A hobby robot's claw hangs from its wrist servo by this one piece. Take as datum the point midway between two M3 screws, 39 mm apart, on the top of the claw's base plate: the plate's rear edge is 3.6 mm behind the screws, and the wrist's disc horn, 20 mm across with four M3 threads on a 14 mm circle and a centre screw with a 5.5 mm head, presents its face 6.8 mm behind them, square to the plate, with its centre 17.5 mm below the top. The claw and its payload bend the joint with 0.24 N m, a jammed jaw twists it with 1.5 N m about an axis square to the plate, and the arm is used indoors. Yearly need: 10,000.

Two faces at right angles, so close together, suggest one bent strip. At this volume it is pierced, notched and bent in a press tool. The alloy is 5052-H32, 1.52 mm thick, which takes an inside bend radius of one thickness.

Only the two screws need metal on top of the base, so there are two ears, each 11 mm wide, with a 29.5 mm gap between them. A jam loads each with 1500 / 39 = 38 N, and at the gap's foot, 7.3 mm down, 38 x 7.3 / (11 x 1.52² / 6) = 65 MPa is far below yield. The bend begins 3.76 mm behind the screws, just past the plate's edge, so the ears sit flat.

Below the bend, sloping shoulders run into a round flange 35 mm across, which backs the whole 20 mm horn. It has four 3.2 mm holes on the 14 mm circle, and a 7.6 mm centre hole that lets the wrist's screw head through.

The part in CadQuery (millimetres):

```python
"""Bracket. The origin lies 19.8 mm in front of the brief's datum, level with the top of the base; +x points to the rear, +z up."""

import cadquery as cq

SHEET = 1.52  # the stock gauge nearest to 1.5
SCREW_HOLE = 3.2
HORN_PCD = 14
HORN_CENTRE_HOLE = 7.6
BRACKET_HOLES = [(19.8, -19.5), (19.8, 19.5)]
BRACKET_W, BRACKET_WINDOW, BRACKET_FACE = 51.5, 29.5, 26.6
EAR_FRONT, EAR_ROUND = 15.3, 2.5
BEND_R = SHEET
BEND_X = BRACKET_FACE - SHEET - BEND_R
WINDOW_DROP, SHOULDER_DROP, WAIST_DROP = 6.5, 7, 15
DISC_D, DISC_DROP = 35, 17.5


def bracket_ears():
    """Both ears with their bends."""
    outer, inner = BRACKET_W / 2, BRACKET_WINDOW / 2
    ear = (
        cq.Workplane("XY", origin=(EAR_FRONT, inner, 0))
        .box(BEND_X - EAR_FRONT, outer - inner, SHEET, centered=False)
        .edges("|Z and <X")
        .fillet(EAR_ROUND)
    )
    bend = (
        cq.Workplane("YZ", origin=(BEND_X, 0, 0))
        .moveTo((inner + outer) / 2, SHEET / 2)
        .rect(outer - inner, SHEET)
        .revolve(90, (0, -BEND_R), (1, -BEND_R))
    )
    return (
        ear.union(bend)
        .mirror("XZ", union=True)
        .faces(">Z")
        .workplane(origin=(0, 0, 0))
        .pushPoints(BRACKET_HOLES)
        .hole(SCREW_HOLE)
    )


def bracket_flange():
    """The flange below the bend, seen from behind: a disc under two sloping shoulders."""
    outer, inner, radius = BRACKET_W / 2, BRACKET_WINDOW / 2, DISC_D / 2
    right = [(inner, -WINDOW_DROP), (inner, -BEND_R), (outer, -BEND_R), (outer, -SHOULDER_DROP),
             (radius, -WAIST_DROP)]
    left = [(-y, z) for y, z in right]
    flange = (
        cq.Workplane("YZ", origin=(BRACKET_FACE - SHEET, 0, 0))
        .moveTo(-radius, -DISC_DROP)
        .threePointArc((0, -DISC_DROP - radius), (radius, -DISC_DROP))
        .polyline(right[::-1] + left, includeCurrent=True)
        .close()
        .extrude(SHEET)
    )
    for drop, fillet in [(WINDOW_DROP, 2), (SHOULDER_DROP, 3), (WAIST_DROP, 4)]:
        flange = flange.edges("|X").filter(lambda e: abs(e.Center().z + drop) < 0.01).fillet(fillet)
    # Mates with the 25T disc horn of a wrist servo: four M3 on a 14 mm circle
    return (
        flange.faces(">X")
        .workplane(origin=(0, 0, -DISC_DROP))
        .hole(HORN_CENTRE_HOLE)
        .faces(">X")
        .workplane(origin=(0, 0, -DISC_DROP))
        .polarArray(HORN_PCD / 2, 0, 360, 4)
        .hole(SCREW_HOLE)
    )


result = bracket_ears().union(bracket_flange())
```
